Turning this part raises a capacitor's electrode by 1 mm a turn. Take the top of its thrust bearing as 0, with heights below negative. The bearing has a 6 mm bore and reaches down to −5 mm; a greased 6.05 mm bore goes on to −10 mm. Below that works a bronze nut with a right-hand M6 × 1 thread 12 mm long. The nut's top travels from −30.5 mm up to −10 mm, and the nut always pulls downward, with 110 to 190 N, or about 480 N if the motor stalls with the nut at its upper stop. At the other end a coupling hub of 6 mm bore sits from 17 to 23 mm. Something must stop the hub slipping at 0.3 Nm, and it must come off for service. Speeds reach 600 rpm over one million full strokes, with the body at 125 °C. For 2,000 units a year, one in each.

Wear over a million strokes decides the material: 17-4PH, age-hardened, against the bronze nut. It is turned between collet and tailstock, since a thin 69 mm bar would bend under the tool.

An 8 mm collar, 2 mm high, lies on the bearing and takes the worst pull at 480 N / 22 mm² = 22 MPa. The stem above and the journal below, down to −9.5 mm, are 5.97 mm. Then comes a 2 mm thread relief, 4.6 mm across. It is the weakest section, with 480 / 16.6 = 29 MPa of tension and 16 MPa of shear at 0.3 Nm.

The thread runs to −46 mm, past the nut's lowest thread at −42.5 mm, so the nut is filled at the bottom. At the top, the relief leaves 10.5 mm of the nut's thread engaged.

A flat is milled on the last 6 mm, 2.25 mm from the axis. A set screw in the hub bears on it and comes out again.

The part in CadQuery (millimetres):

```python
"""Lead screw."""

import cadquery as cq

EDGE = 0.3  # broken edges
RELIEF_L, RELIEF_DEPTH = 2, 0.7
SCREW_D, STEM_H, SHOULDER_D, SHOULDER_H = 6, 23, 8, 2
SCREW_L = 46
JOURNAL_L = 9.5
SCREW_PLAY = 0.03
HUB_L = 12.5
HUB_H = 6
SET_L = 4
FLAT_AT = HUB_L / 2 - SET_L  # the set screw ends flush with the hub


def boss(d, z0, z1):
    """A cylinder on the axis of the part being built."""
    return cq.Workplane("XY", origin=(0, 0, z0)).circle(d / 2).extrude(z1 - z0)


stem = boss(SCREW_D - SCREW_PLAY, -JOURNAL_L, STEM_H).faces(">Z").edges().chamfer(EDGE)
shoulder = boss(SHOULDER_D, 0, SHOULDER_H).faces(">Z").edges().chamfer(EDGE)
relief = boss(SCREW_D - 2 * RELIEF_DEPTH, -JOURNAL_L - RELIEF_L, -JOURNAL_L)
thread = (
    boss(SCREW_D, -SCREW_L, -JOURNAL_L - RELIEF_L)  # M6, right hand
    .faces("<Z").edges().chamfer(RELIEF_DEPTH)
)
flat = (  # flat for the set screw
    cq.Workplane("XY")
    .box(SCREW_D, SCREW_D, HUB_H, centered=(True, True, False))
    .translate((-FLAT_AT - SCREW_D / 2, 0, STEM_H - HUB_H))
)

screw = stem.union(shoulder).union(relief).union(thread).cut(flat)

result = screw
```
